Eight springs of an RJ45 jack need a base that holds them upright on the circuit board through wave soldering. Datum: jack centre on the board's face, z up.

The springs sit at 1.02 mm pitch in x. Each heel is 0.4 mm thick in y and 0.8 wide, with small barbs, and is pressed in from above until its collar stops at z = 2.5; a row comes on one strip. Tails pass through 0.9 mm holes in the 1.6 mm board. The board can also have two 1.7 mm holes at x = ±5, y = -4.

A housing drops over the base. Its room is 12.2 × 16.8 mm, with the two -y corners cut by 1.3 and a ceiling at z = 2.5. On both y sides it has a sprung ledge, 3.5 mm long, inner face at y = ±8.4 and top at z = 1.25, to hold the base.

Yearly need: 360,000. V-0.

At 1.02 mm pitch, a single row of 0.9 mm holes would leave 0.12 mm of board between them. I stagger the springs in two rows, at y = 4.6 and 6.6, so that each row has 2.04 mm pitch and goes in four at a stroke.

The base is a 2.5 mm deck of PBT-GF30 V0, which keeps its shape in the solder wave. Its seats are 0.37 mm wide for the 0.4 mm strip, a light press fit, and open upward in funnels 1 mm wide that catch a whole row.

Underneath, a recess 0.5 mm high keeps plastic off the joints and runs out at the edge, so gas can escape. Two 1.5 mm pegs, 1.4 mm long, place the deck and end short of the board's far side.

The deck clears the housing's room by 0.1 mm and shares its cut corners. A sloped barb on either edge, 0.45 mm proud, lets the ledge snap past and catch under it by 0.35 mm.

CAD program (OpenSCAD, mm):

```openscad
// Contact carrier.

$fn = 96;

FINE_DRAFT = 0.5;
PIN_PITCH = 1.02;
// carrier, keyed by two cut corners
DECK_L = 12;
DECK_W = 16.6;
DECK_T = 2.5;
DECK_KEY = 1.3;
BARB_L = 3.2;
BARB = 0.45;
BARB_Z = 1.4;
BARB_H = 1.1;
PEG_X = 5;
PEG_Y = -4;
PEG_D = 1.5;
PEG_L = 1.4;
STRIP_T = 0.4;
GRIP = 0.03;
STAND_OFF = 0.5;
SEAT_MOUTH = 1;
SEAT_LEAD = 0.6;
VENT_W = 1.8;
SPRING_HEEL = 0.8;
OUTER_ROW = 6.6;
INNER_ROW = 4.6;
eps = 0.01;

function row(count, pitch) = [for (i = [0 : count - 1]) (i - (count - 1) / 2) * pitch];

xs = row(8, PIN_PITCH);
PINS = [for (i = [0 : len(xs) - 1]) [xs[i], i % 2 == 1 ? OUTER_ROW : INNER_ROW]];  // pins 1 to 8
PEGS = [[-PEG_X, PEG_Y], [PEG_X, PEG_Y]];

function both_sides(half) =
    concat(half, [for (i = [len(half) - 1 : -1 : 0]) [-half[i][0], half[i][1]]]);

// Outline of the carrier, and of its room in the housing.
module keyed(length, width) {
    polygon(both_sides([
        [length / 2 - DECK_KEY, -width / 2],
        [length / 2, DECK_KEY - width / 2],
        [length / 2, width / 2]
    ]));
}

// Profile in the YZ plane, extruded to both sides along x.
module extrude_x(length) {
    rotate([90, 0, 90])
        linear_extrude(height = length, center = true)
            children();
}

// Tight slots for the contacts' heels, each with a funnel.
module heel_seats(places, width, top) {
    half = (STRIP_T - GRIP) / 2;
    for (p = places)
        translate([p[0], p[1], 0])
            extrude_x(width)
                polygon(both_sides([
                    [half, STAND_OFF - eps],
                    [half, top - SEAT_LEAD],
                    [SEAT_MOUTH / 2, top],
                    [SEAT_MOUTH / 2, top + eps]
                ]));
}

// Recess that keeps the plastic off the solder joints.
module carrier_vent() {
    length = PINS[len(PINS) - 1][0] - PINS[0][0] + VENT_W;
    width = 2 * (OUTER_ROW - INNER_ROW) + VENT_W;
    translate([-length / 2, OUTER_ROW - width / 2, -eps])
        cube([length, width, STAND_OFF + eps]);
}

module carrier() {
    hull() {
        linear_extrude(height = eps)
            keyed(DECK_L, DECK_W);
        translate([0, 0, DECK_T - eps])
            linear_extrude(height = eps)
                offset(delta = -DECK_T * tan(FINE_DRAFT))
                    keyed(DECK_L, DECK_W);
    }
}

// a barb on each edge snaps into the housing
module barbs() {
    extrude_x(BARB_L)
        polygon(both_sides([
            [DECK_W / 2 + BARB, BARB_Z],
            [DECK_W / 2 - 0.1, BARB_Z + BARB_H]
        ]));
}

module pegs() {
    for (p = PEGS)
        translate([p[0], p[1], -PEG_L])
            cylinder(h = PEG_L + eps, r1 = PEG_D / 2 - PEG_L * tan(FINE_DRAFT), r2 = PEG_D / 2);
}

difference() {
    union() {
        carrier();
        barbs();
        pegs();
    }
    carrier_vent();
    heel_seats(PINS, SPRING_HEEL, DECK_T);
}
```
